This part closes the terminal box on the underside of a leg's motor. The box's tray already exists. It has a floor on the motor and two end walls, but its top and both long sides are open.

Take the motor's flat face as zero height. The end walls are 260 mm apart over their outsides and 154.4 mm wide. Lips turn inward from them, with their outer faces at 109.7 mm. The lips hold four captive M5 nuts, 15 mm in from each end and 50 mm either side of the middle.

Inside are a circuit board and the backs of two plugs, which a fitter must reach with both hands. The leg moves with up to 0.8 g, indoors, and people may knock against the box. Sixty a year.

Since the tray leaves its top and long sides open, one U-shaped cover can close all three. Taking it off then bares the board and plugs from both sides.

I laser cut it from 2.28 mm DC01 and fold it twice, with no welded corners. It is 260 mm long, flush with the end walls, and 160 mm wide outside. That leaves 0.5 mm beside the tray on each side, enough to slip on without rattling far.

The top lies on the tray's lips. The sides stop 0.5 mm above the motor, so the screws pull the cover down on the lips and not on the housing. Four 5.5 mm holes match the captive nuts.

CAD program (CadQuery, mm):

```python
"""Terminal cover."""

import math
import cadquery as cq

SKIN = 2.28
CLEAR = {3: 3.4, 4: 4.5, 5: 5.5, 6: 6.6, 8: 9, 10: 11, 12: 13.5, 16: 17.5, 20: 22, 24: 26}  # ISO 273, medium
BOX_L = 260
BOX_W = 160
BOX_H = 112
LID_SCREWS = [(x, y) for x in (15, BOX_L - 15) for y in (-50, 50)]


def bend_radius(thickness):
    return math.ceil(1.3 * thickness)


def rounded_block(width, top, radius):
    """A block over the whole length, with its two long upper edges rounded."""
    return (
        cq.Workplane("XY", origin=(0, 0, 0.5))
        .box(BOX_L, width, top - 0.5, centered=(False, True, False))
        .edges("|X and >Z")
        .fillet(radius)
    )


radius = bend_radius(SKIN)
cover = rounded_block(BOX_W, BOX_H, radius + SKIN).cut(
    rounded_block(BOX_W - 2 * SKIN, BOX_H - SKIN, radius)
)
cover = (
    cover.faces(">Z")
    .workplane(origin=(0, 0, BOX_H))
    .pushPoints(LID_SCREWS)
    .hole(CLEAR[5], SKIN)
)

result = cover
```
